- Closes the motor end of the flexion drive's housing on an ankle trainer. Datum: centre of the gear unit, z along its output shaft.
- Inside: a motor 40 mm across, centred on x = 35, z = 0, from y = -35 to -185. The gearcase ends at x = 55, with M3 threads there at y = -12, z = ±16.
- Neighbouring shells: one ends at x = 29 and has its underside at y = -127; one ends at y = -3. Their walls are 2.4 thick. The first is rebated inside to 1.1 for a lip, is cut back to x = 7.7 below y = -120.7, and goes on after this part, from -x. The second has a tongue on the side z < 0, from x = 0 to 29.3 and y = -14 to 14, that closes the shaft's slot. Outer faces are shared at x = 58, z = -45.5 and z = 29.5.
- A steel link lies against the plane z = 29.5. The gear unit's pad, x = ±27 and y = ±28, comes through to it; between the pad and x = 29 the first shell is cut away.
- Outside: a 12.7 mm rod swings round the z axis at 88 mm radius. At its stop its near side is at x = 59.05, y = -59.
- Must go on after the motor is wired. Wiped with disinfectant, knocked by shoes. 100 a year.

Between the motor's side at x = 55 and the rod at 59.05 there are 4 mm. The outer face at 58 leaves the rod 1 mm at its stop, and a 2.4 mm wall leaves the motor 0.6.

As drawn, this gap is a finger trap. In use the rod closes to 3 mm from the shell. It is then 56.6 mm below the axis, and with that lever the drive's peak of 52 N m can squeeze a finger against the face with 920 N. A finger needs 25 mm, and the bare motor leaves only 4, so no change of wall cures it. Nor does a fixed guard: it may leave no opening over 4 mm, and the rod needs more than 12.7 to swing in. A soft guard gives way to the finger. A shorter swing does not help either, since even straight out along x the rod stands only 23.7 mm off the face.

So within this brief the trap stays, and the choice is the lead engineer's. To move the rod out from 88 to 121 mm radius would leave a finger 25.6 mm at the same stop angle. But straight out it would then stand 57 mm off the face, which lets in a whole hand, and a hand needs 100. I would carry the frame from one side of the housing alone, so that no rod passes this face. The frame must then be redrawn, and its one arm must bear the whole load. Until the trap is gone, the trainer must not be used.

The shell is open toward +y and slides on along the motor. It runs from y = -205 to -3.3, so its end stands 17.6 mm clear of the motor. Below the neighbour's underside it closes round the motor on all sides, from x = 10. It also fills the cut in that neighbour's corner, from x = 8 and up to y = -121.

A 1.1 mm lip reaches 2 mm under the neighbour's rebated edge, with 0.2 mm play and a 0.3 mm seam. It keeps the thin walls in line. Beside the pad the full wall reaches on to x = 27.3 instead, and at the tongue the lip stops at y = -14.3. Two countersunk M3 go into the gearcase; their bosses fill the 0.6 mm gap, so the screws do not pull the wall in.

For 100 a year I print it in PA12 powder. A mould for a 200 mm deep shell with a side lip would not pay. It is filled and painted white for wiping.

The part in build123d (millimetres):

```python
"""Cover B motor. Slides up over the long motor."""

import functools
from build123d import *

SHEET = 3.42
CLEAR = {3: 3.4, 4: 4.5, 5: 5.5, 6: 6.6, 8: 8.5, 10: 11}
CSK = 2.24  # head of ISO 10642, in diameters
CASE_X = (-29.5, 55)
PAD_Z = 29.5
PAD_X, PAD_Y = 27, 28
WORM_SIDE_SCREWS = [(y, z) for y in (12, -12) for z in (-16, 16)]
WALL, EDGE_R, CORNER_R, SEAM, LIP = 2.4, 6, 7, 0.3, 2
A_X = (-34, CASE_X[1] + SHEET + WALL)
A_Y = (-106, 56)
A_HALF = 44
B_X, B_TOP, B_BOTTOM, B_OUT, B_SEAM, B_CAP = (-39, 58), 34, -127, -45.5, 29, -3
B_MOTOR_X, B_MOTOR_END = 10, -205
C_ENDS = (-57, 58)
C_FAR = -72
C_OUT = -38.5
C_IN = PAD_Z - 0.5
C_NEAR = 34
C_MOTOR_X, C_MOTOR_END = 12, -107  # housings A and C belong to other drives; this part is cut from B
UP, DOWN = (Align.CENTER, Align.CENTER, Align.MIN), (Align.CENTER, Align.CENTER, Align.MAX)


def block(x0, x1, y0, y1, z0, z1, mode=Mode.ADD):
    with Locations((x0, y0, z0)):
        Box(x1 - x0, y1 - y0, z1 - z0, align=Align.MIN, mode=mode)


def disc(d, z0, z1, mode=Mode.ADD):
    with Locations((0, 0, z0)):
        Cylinder(d / 2, z1 - z0, align=UP, mode=mode)


def hole(d, depth):
    """Down from the work plane."""
    Cylinder(d / 2, depth, align=DOWN, mode=Mode.SUBTRACT)


def countersunk(d, depth, sunk=0):
    hole(CLEAR[d], depth)
    if sunk:
        hole(CSK * d + 0.3, sunk)
    with Locations((0, 0, -sunk)):
        Cone(CLEAR[d] / 2, CSK * d / 2, (CSK * d - CLEAR[d]) / 2, align=DOWN, mode=Mode.SUBTRACT)


def facing(origin, normal, x_dir):
    return Plane(origin=origin, x_dir=x_dir, z_dir=normal).location


def outline(corners, plane=Plane.XY):
    """A sketch from corners (x, y), or (x, y, radius)."""
    with BuildSketch(plane) as sketch:
        points = [corner[:2] for corner in corners]
        area = sum(a[0] * b[1] - a[1] * b[0] for a, b in zip(points, points[1:] + points[:1]))
        Polygon(*(points if area > 0 else points[::-1]), align=None)
        for x, y, *radius in corners:
            if radius:
                fillet(sketch.vertices().sort_by_distance((x, y, 0))[0], radius[0])
    return sketch.sketch


def worm_side(x, spots):
    return [facing((x, y, z), (1, 0, 0), (0, 1, 0)) for y, z in spots]


HOUSINGS = {  # outline, the plane it lies in, and its two ends
    "A": ([(A_X[0], A_Y[0]), (A_X[1], A_Y[0]), (A_X[1], A_Y[1]), (A_X[0], A_Y[1])], Plane.XY, -A_HALF, A_HALF),
    "B": ([(B_X[0], B_BOTTOM), (B_MOTOR_X, B_BOTTOM), (B_MOTOR_X, B_MOTOR_END), (B_X[1], B_MOTOR_END), (B_X[1], B_TOP), (B_X[0], B_TOP)], Plane.XY, B_OUT, PAD_Z),
    "C": ([(C_ENDS[0], C_FAR), (C_MOTOR_X, C_FAR), (C_MOTOR_X, C_MOTOR_END), (C_ENDS[1], C_MOTOR_END), (C_ENDS[1], C_NEAR), (C_ENDS[0], C_NEAR)], Plane.XY, C_OUT, C_IN),
}
FAR = 300


def inset_corners(corners, insets):
    """A counter-clockwise outline with each side moved in by its inset."""
    moved = []
    for k, corner in enumerate(corners):
        before, after = Vector(*corner) - Vector(*corners[k - 1]), Vector(*corners[(k + 1) % len(corners)]) - Vector(*corner)
        before, after = before.normalized(), after.normalized()
        point = Vector(*corner) + (after * insets[k - 1] - before * insets[k]) / before.cross(after).Z
        moved.append((point.X, point.Y))
    return moved


@functools.cache
def housing(name, inset):
    """The rounded body of a housing, or what lies inset inside it."""
    corners, plane, low, high = HOUSINGS[name]
    radii = [2 + inset if corner in ((B_MOTOR_X, B_BOTTOM), (C_MOTOR_X, C_FAR)) else CORNER_R - inset for corner in corners]
    with BuildPart() as body:
        extrude(outline([(*c, r) for c, r in zip(inset_corners(corners, [inset] * len(corners)), radii)], plane.offset(low + inset)), high - low - 2 * inset)
        ends = body.faces().filter_by(plane)
        fillet(ends[0].edges() + ends[1].edges(), EDGE_R - inset)
    return body.part


def region(*boxes, without=()):
    with BuildPart() as room:
        for box in boxes:
            block(*box)
        for box in without:
            block(*box, Mode.SUBTRACT)
    return room.part


def between(x0, x1, y0=-FAR, y1=FAR):
    return (x0, x1, y0, y1, -FAR, FAR)


def grown(box):
    return tuple(v + (SEAM if k % 2 else -SEAM) for k, v in enumerate(box))


def shell(name, kept, rebate=None, lip=None):
    """The part of a housing's wall that lies in kept. At the seam, one shell's lip lies under the other's rebate."""
    add(housing(name, 0) & kept)
    if rebate:
        add(housing(name, WALL / 2 - 0.1) & rebate, mode=Mode.SUBTRACT)
    if lip:
        add(housing(name, WALL / 2 + 0.1) & lip)
    add(housing(name, WALL), mode=Mode.SUBTRACT)


def screw_bosses(places, length, sunk=0):
    """Countersunk holes in a wall, on bosses that reach what the screws go into."""
    with Locations(*places):
        if length > WALL:
            disc(7.5, -length, -WALL / 2)
        countersunk(3, length, sunk)


B_WINDOW = (-PAD_X - SEAM, B_SEAM + 1, -PAD_Y - SEAM, PAD_Y + SEAM, 0, FAR)  # the gear unit's pad comes through to the link
B_TONGUE = (0, B_SEAM + SEAM, -14, 14, -FAR, 0)  # closes the shaft's slot

with BuildPart() as cover:
    top = B_CAP - SEAM
    kept = region(between(B_SEAM + SEAM, FAR, -FAR, top), between(B_MOTOR_X - 2, FAR, -FAR, B_BOTTOM + EDGE_R), (PAD_X + SEAM, B_SEAM + 1, -PAD_Y, top, 0, FAR), without=[grown(B_TONGUE)])
    shell("B", kept, lip=region(between(B_SEAM - LIP, B_SEAM + 1, B_BOTTOM, top), without=[(0, PAD_X + SEAM, *B_WINDOW[2:]), grown(B_TONGUE)]))
    screw_bosses(worm_side(B_X[1], WORM_SIDE_SCREWS[2:]), B_X[1] - CASE_X[1])

result = cover.part
```
